This piece joins a robot shoulder's rolling drive to its bending drive, and one design must serve both arms: 120 a year. From the middle of the rolling drive's ring, with X along its axis, the first output flange bears at x = 5. The second bears at z = −77, on an upright axis at x = 138. Both are 74 mm across, with a 23.9 mm pilot 2 mm high, fourteen M3 screws on a 62 mm circle (22.5° steps, two opposite places empty) and a 3 mm dowel 26 mm out, midway between two screws and 78.75° clockwise from one of the empty places, seen from the link. A housing turns ±110° about the second axis: its 110 mm ring from 1 mm above that face, its body from 9 mm, widening evenly from 55 mm radius there to 70 mm at the height of the first axis. The body's neck, about 120 mm wide and narrowing to 95, reaches 134 mm out at the height of the first axis; at mid-travel it points away from the first flange. Wires with plugs 11.5 mm across run hidden from axis to axis and are laid in from outside; separate covers may close the openings. The second flange brings up to 113 N m at a hard stop.

The two faces call for an L that passes the housing on one side only. Sand cast A356 gives this hollow, curved shape at 120 a year. The body is symmetrical about the plane of both axes, so one pattern serves both arms; walls have 1.2° of draft.

The cheek under the housing is the weak place. It is solid and 24 mm thick, except for a 16 mm wide cable channel, a bay for a cable clamp and a 71 mm well over the screws. At the well's first screw, about 75 mm of full thickness remain. Even if the 113 N m bent the cheek across its thickness, that would give 113,000 × 6 / (75 × 24²) = 16 MPa. Stiffness matters more than strength here.

The heel is hollow, with 4.5 mm walls and two 5 mm ribs beside the cable's way that tie its inner wall to its outer one. Each flange bears on a 5 mm web with a 24 mm pilot bore. A 71 mm opening in front of each web lets a driver reach all fourteen screws.

CAD program (CadQuery, mm):

```python
"""Shoulder link. Hollow one-sided casting from a rolling joint's output to the next bending joint's output."""

import math
import cadquery as cq

RING_D = 110
RING_AT = (138, 72)  # from the middle of the shoulder
RING_W = 8
RUN_GAP = 1
LINK_FACE = RING_W / 2 + RUN_GAP  # from a ring's middle to the link that turns beside it
DRAFT = 1.2  # of all castings
SLOPE = math.tan(math.radians(DRAFT))
CLEAR = 3.4  # clearance holes
WEB_T = 5
PILOT_D = 24
CLAMP_ARM = 7
CLAMP_W = 7

OUT_SCREWS, OUT_PCD = 16, 62
DOWEL_R = OUT_PCD / 2 - 5
OUT_LONG = [k * 360 / OUT_SCREWS for k in range(OUT_SCREWS) if k not in (4, 12)]  # two screws of each circle hold the cartridge together
DOWEL = [180 / OUT_SCREWS]

CAST_WALL = 4.5
RIB_T = 5
LINK_SPAN = RING_AT[0]
LINK_T = 33  # from the bending ring's middle to the outside of the cover
LINKS = ((5, -54.5, 54.5, 54.5, 2), (22, -60, 54.5, 55, 2.1), (45, -79, 52, 56, 2.8), (70, -100, 45, 56, 4.5), (100, -109, 30, 55, 8), (138, -110, 10, 54.5, 10))
SWEEPS = ((32, 70), (68, 28))  # (x, z) at the top; x and radius of the inside corner
COVER_T, LINK_FLOOR = 3, 7  # the floor lies between the bending face and the cable channel
CHANNEL_X, HEEL_X = 76, 84  # where the channel begins, and where the hollow heel ends
CHANNEL_W, WELL_D = 16, 71  # the channel passes a plug; the well lies over the bending joint's screws
COVER_SCREWS = ((91, 27), (169, 31))  # x, and y to each side
EAR_W = 10
EAR_DEEP = 4
EAR_BOSS = 8


def section(x, z0, z1, half, n):
    """The outline across X at x: z0 to z1 high, half wide to each side. n: its fullness toward z0. Both halves lean in from the middle by the draft."""
    z, high, edges = (z0 + z1) / 2, (z1 - z0) / 2, []
    lean = min(SLOPE * half, 0.6 * high)
    for side in (-1, 1):
        fine = []
        for step in range(401):
            c, s = math.cos(step * math.pi / 400), math.sin(step * math.pi / 400) * (step < 400)
            power = 2 / (n if c < 0 else 2)
            fine.append(cq.Vector(x, side * half * s ** power, z + (high - lean * s ** power) * math.copysign(abs(c) ** power, c)))
        run = [0]
        for a, b in zip(fine, fine[1:]):
            run.append(run[-1] + (b - a).Length)
        points, i = [fine[0]], 0
        for j in range(1, 18):
            s = run[-1] * j / 18
            while run[i + 1] <= s:
                i += 1
            points.append(fine[i] + (fine[i + 1] - fine[i]) * ((s - run[i]) / (run[i + 1] - run[i])))
        points.append(fine[-1])
        ways = [cq.Vector(0, way * side * half, -lean).normalized() * (run[-1] / 18) for way in (1, -1)]
        edges.append(cq.Edge.makeSpline(points, tangents=ways, parameters=list(range(19)), scale=False))
    return edges


def even(rows, count=18):
    """Rows at even steps, on curves that pass through the given ones and never overshoot them."""
    steps = [math.hypot(b[0] - a[0], max(abs(v - u) for u, v in zip(a[1:4], b[1:4]))) for a, b in zip(rows, rows[1:])]
    rates = [[(v - u) / h for u, v in zip(a, b)] for a, b, h in zip(rows, rows[1:], steps)]
    slopes = [rates[0], *([2 * p * q / (p + q) if p * q > 0 else 0 for p, q in zip(a, b)] for a, b in zip(rates, rates[1:])), rates[-1]]
    out = []
    for i in range(count):
        s, k = i * sum(steps) / (count - 1), 0
        while k < len(steps) - 1 and s > steps[k]:
            s, k = s - steps[k], k + 1
        t, h = s / steps[k], steps[k]
        out.append([(1 + 2 * t) * (1 - t) ** 2 * a + t * (1 - t) ** 2 * h * p + t * t * (3 - 2 * t) * b + t * t * (t - 1) * h * q for a, b, p, q in zip(rows[k], rows[k + 1], slopes[k], slopes[k + 1])])
    return out


def inset(rows, wall, signs):
    """The rows of the room behind a wall; signs: the way inward for each size after the first."""
    near = [(rows[max(k - 1, 0)], rows[min(k + 1, len(rows) - 1)]) for k in range(len(rows))]
    return [[r[0], *(r[i] + sign * wall * min(math.hypot(1, (b[i] - a[i]) / (b[0] - a[0])), 3) for i, sign in enumerate(signs, 1)), *r[len(signs) + 1:]] for r, (a, b) in zip(rows, near)]


def link_body(wall=0):
    """A link before its inner sweep is taken away: round at the rolling ring, deep at the heel, a barrel about the bending axis."""
    outlines = [section(*row) for row in inset(even(LINKS), wall, (1, -1, -1))]
    rim = outlines[-1][0]
    half = cq.Face.makeFromWires(cq.Wire.assembleEdges([rim, cq.Edge.makeLine(rim.endPoint(), rim.startPoint())]))
    barrel = cq.Solid.revolve(half, 180.0, cq.Vector(LINK_SPAN, 0, 0), cq.Vector(LINK_SPAN, 0, 1))
    body = cq.Solid.makeLoft([cq.Wire.assembleEdges(edges) for edges in outlines])
    return cq.Workplane(obj=body).union(cq.Workplane(obj=barrel))


def link_sweep(wall=0, reach=90):
    """The room in which the next housing swings; with wall, as much larger. It moves by the draft to each side of the parting."""
    (top_x, top_z), (corner_x, radius) = SWEEPS
    floor, far = -RING_AT[1] - LINK_FACE - 1 - wall, LINK_SPAN + 80
    corners = [(top_x - wall, top_z), (corner_x - wall, floor), (far, floor), (far, top_z)]
    side = cq.Face.makeFromWires(cq.Wire.makePolygon([cq.Vector(x, 0, z) for x, z in corners], close=True))
    inside = min(side.Vertices(), key=lambda v: (v.Center() - cq.Vector(corner_x - wall, 0, floor)).Length)
    middle = side.fillet2D(radius + wall, [inside]).outerWire()
    shift = reach * SLOPE
    wires = [middle.translate(cq.Vector(-shift, -reach, -shift)), middle, middle.translate(cq.Vector(-shift, reach, -shift))]
    return cq.Workplane(obj=cq.Solid.makeLoft(wires, True))


def polar(radius, angles):
    return [(radius * math.cos(math.radians(a)), radius * math.sin(math.radians(a))) for a in angles]


# where the two output flanges bear on the link, Z into the link
bend_z = -RING_AT[1] - LINK_FACE
ends = (cq.Plane(origin=(LINK_FACE, 0, 0), xDir=(0, 0, 1), normal=(1, 0, 0)),
        cq.Plane(origin=(LINK_SPAN, 0, bend_z), xDir=(-1, 0, 0), normal=(0, 0, -1)))

# the seat of the cable clamp in the link's channel; the cable lies along X
clamp_x, clamp_z = LINK_SPAN - OUT_PCD / 2 - 13, bend_z - LINK_FLOOR
cover_z = COVER_T - RING_AT[1] - LINK_T
cap_d = OUT_PCD + 9

# the seats of the cap's two ears
(top_x, top_z), (corner_x, _) = SWEEPS
ear_x = round(top_x + (corner_x - top_x) * top_z / (top_z + RING_AT[1] + LINK_FACE + 1) - 1) - EAR_DEEP
ear_y = cap_d / 2 + 4


def link_channel(depth):
    """The narrow cable channel in the solid cheek, with a bay for the clamp and the well."""
    plane = cq.Workplane("XY", origin=(0, 0, clamp_z))
    length = LINK_SPAN - CHANNEL_X
    channel = plane.center(CHANNEL_X + length / 2, 0).rect(length, CHANNEL_W).extrude(-depth)
    well = plane.center(LINK_SPAN, 0).circle(WELL_D / 2).extrude(-depth)
    bay = plane.center(clamp_x - CLAMP_W + 15, 0).rect(30, 2 * CLAMP_ARM + 12).extrude(-depth).edges("|Z").fillet(4)
    return channel.union(well).union(bay)


def link_room():
    """The hollow heel. A rib on each side of the cable's way ties its inner wall to its outer one, and runs into the solid cheek."""
    web_x, ledge_z, cheek_z, way = LINK_FACE + WEB_T + 1.5, cover_z + CAST_WALL, -RING_AT[1], CHANNEL_W / 2
    heel = cq.Workplane("XY", origin=(web_x, 0, ledge_z)).box(HEEL_X - web_x, 300, 22 - ledge_z, centered=(False, True, False))
    ears = cq.Workplane("XY", origin=(ear_x - EAR_BOSS, 0, 0)).box(30, 200, EAR_W + 4, centered=(False, True, True))
    room = link_body(CAST_WALL).intersect(heel).cut(link_sweep(CAST_WALL)).cut(ears)
    rib = [(way, -130), (way, -15), (way + RIB_T, -15), (way + RIB_T, cheek_z), (70, cheek_z), (70, -130)]
    for side in (1, -1):
        room = room.cut(cq.Workplane("YZ").polyline([(side * y, z) for y, z in rib]).close().extrude(200))
    return cq.Workplane(obj=max(room.solids().vals(), key=lambda s: s.Volume()))


link = (
    link_body()
    .cut(link_sweep())
    .cut(cq.Workplane("XY", origin=(100, 0, cover_z)).rect(400, 400).extrude(-50))
    .union(cq.Workplane(ends[1]).circle(RING_D / 2 - 3).extrude(4))
    .cut(link_room())
    .cut(link_channel(30))
)

for end in ends:
    seat = cq.Workplane(end).workplane(offset=WEB_T).circle(cap_d / 2).extrude(70)  # seat of the screw heads
    pilot = cq.Workplane(end).circle(PILOT_D / 2).extrude(1.5 * WEB_T, both=True)
    lead_in = cq.Workplane(obj=cq.Solid.makeCone(PILOT_D / 2 + 0.5, PILOT_D / 2, 0.5, end.origin, end.zDir))
    screws = cq.Workplane(end).pushPoints(polar(OUT_PCD / 2, OUT_LONG)).circle(CLEAR / 2).extrude(WEB_T)
    dowel = cq.Workplane(end).pushPoints(polar(DOWEL_R, DOWEL)).circle(3.1 / 2).extrude(WEB_T)
    link = link.cut(seat).cut(pilot).cut(lead_in).cut(screws).cut(dowel)

cover_holes = (
    cq.Workplane("XY", origin=(0, 0, cover_z))
    .pushPoints([(x, side * y) for x, y in COVER_SCREWS for side in (1, -1)])
    .circle(3 / 2)
    .extrude(7)
)
clamp_hole = cq.Workplane("XY", origin=(clamp_x, -CLAMP_ARM, clamp_z)).circle(3 / 2).extrude(LINK_FLOOR + 0.5)
ear_plane = cq.Workplane("YZ", origin=(ear_x, 0, 0))
ear_seats = ear_plane.slot2D(cap_d + 8 + EAR_W, EAR_W).extrude(2 * EAR_DEEP)
ear_holes = ear_plane.pushPoints([(ear_y, 0), (-ear_y, 0)]).circle(3 / 2).extrude(-(EAR_BOSS + 0.5))

result = link.cut(cover_holes).cut(clamp_hole).cut(ear_seats).cut(ear_holes)
```
